Cable plugs and a small battery board sit at the back of the robot's turret. They need a dust-tight cover that comes off with a hex key.

Datum is the centre of the cover's seat, seen from behind, x to the right and y up. The turret's milled face has M6 threads at (±194, ±52). Its opening spans x −194 to 162 and y −53 to 61; left of x −168 it narrows to y −19 to 25, and right of x −3 it is open only from y 25 to 61.

The 150 × 60 mm board is centred at (92, −27) and stands out 30 mm with its cells. The plug pairs hang round (−53, 0) and need 50 mm. A 2 mm rubber gasket, squeezed to 1.6 mm, goes under the rim.

The outline may be up to 430 × 155 mm. The cover carries no load beyond knocks in service. Build rate: 200 a year.

A deep cover with thick corners and a flat rim suits a sand casting, and 200 a year suits the pattern. In A356 I make it 422 × 148 mm and 64 mm deep, with 5 mm side walls and 1.5° of draft. The hollow is 58 mm deep, which clears the plugs' 50 mm.

Apart from the screw holes and their seats, only the rim is machined, so that the gasket seals. The hollow steps in at the corners to leave metal round the screws, yet still covers the whole opening.

At each corner the outside is cut back to an ear, 8 mm thick under the screw head. The screws can then be M6 × 20 instead of reaching through the full depth, and a key gets at them straight from behind. The upper side slopes back towards the rear face.

CAD program (CadQuery, mm):

```python
"""Rear box."""

from math import cos, radians, sin
import cadquery as cq

DRAFT, STOCK, CAST_EDGE = 1.5, 3, 5
CLEAR = {3: 3.4, 4: 4.5, 5: 5.5, 6: 6.6, 8: 9, 10: 11, 12: 13.5, 16: 17.5, 20: 24}
BOX_W = 422
BOX_H = 148
BOX_DEEP = 64
BOX_WALL = 5
BOX_SCREW_AT, BOX_EAR = (194, 52), 8


def four(x, y):
    return [(x, y), (-x, y), (-x, -y), (x, -y)]


def oblong(w, h, r):
    return cq.Sketch().rect(w, h).vertices().fillet(r)


def notched(w, h, x, y, r):
    """An oblong whose corners are left out from x and y on."""
    quarter = [(w / 2, y), (x, y), (x, h / 2)]
    half = quarter + [(-a, b) for a, b in quarter[::-1]]
    points = half + [(-a, -b) for a, b in half]
    return cq.Sketch().polygon([*points, points[0]]).vertices().fillet(r)


COVER_PARTING = cq.Plane(origin=(0, 0, -STOCK), xDir=(1, 0, 0), normal=(0, 0, 1))
BOX_SLOPE = cq.Plane(origin=(0, BOX_H / 2, 6), xDir=(1, 0, 0), normal=(0, cos(radians(33)), sin(radians(33))))


def rear_box_skin():
    x, y = BOX_SCREW_AT
    skin = (
        cq.Workplane(COVER_PARTING)
        .placeSketch(oblong(BOX_W, BOX_H, 9))
        .extrude(BOX_DEEP + STOCK, taper=DRAFT)
        .faces(">Z").edges().fillet(CAST_EDGE)
        .cut(cq.Workplane(BOX_SLOPE).rect(2 * BOX_W, 2 * BOX_W).extrude(BOX_W))
    )
    # screw pockets
    pocket = (
        cq.Workplane(cq.Plane(origin=(0, 0, BOX_DEEP + 1), xDir=(1, 0, 0), normal=(0, 0, -1)))
        .placeSketch(oblong(60, 60, 9))
        .extrude(BOX_DEEP - BOX_EAR - 1, taper=DRAFT)
        .faces("<Z").edges().fillet(3)
    )
    for px, py in four(x + 12, y + 17):
        skin = skin.cut(pocket.translate((px, py, 0)))
    return skin


def rear_box_hollow():
    x, y = BOX_SCREW_AT
    return (
        cq.Workplane(COVER_PARTING)
        .placeSketch(notched(BOX_W - 2 * BOX_WALL, BOX_H - 2 * BOX_WALL, x - 24, y - 20, 8))
        .extrude(BOX_DEEP + STOCK - BOX_WALL - 1, taper=DRAFT)
        .faces(">Z").edges().fillet(3)
        .cut(
            cq.Workplane(BOX_SLOPE)
            .workplane(offset=-BOX_WALL - 1)
            .rect(2 * BOX_W, 2 * BOX_W)
            .extrude(BOX_W)
        )
    )


box = rear_box_skin().cut(rear_box_hollow())

# rim
box = box.cut(
    cq.Workplane("XY", origin=(0, 0, -STOCK - 1))
    .rect(BOX_W + 10, BOX_H + 10)
    .extrude(STOCK + 1)
)

# screws
box = (
    box.copyWorkplane(cq.Workplane("XY", origin=(0, 0, BOX_EAR + 3)))
    .pushPoints(four(*BOX_SCREW_AT))
    .cboreHole(CLEAR[6], 13, 3)
)

result = box
```
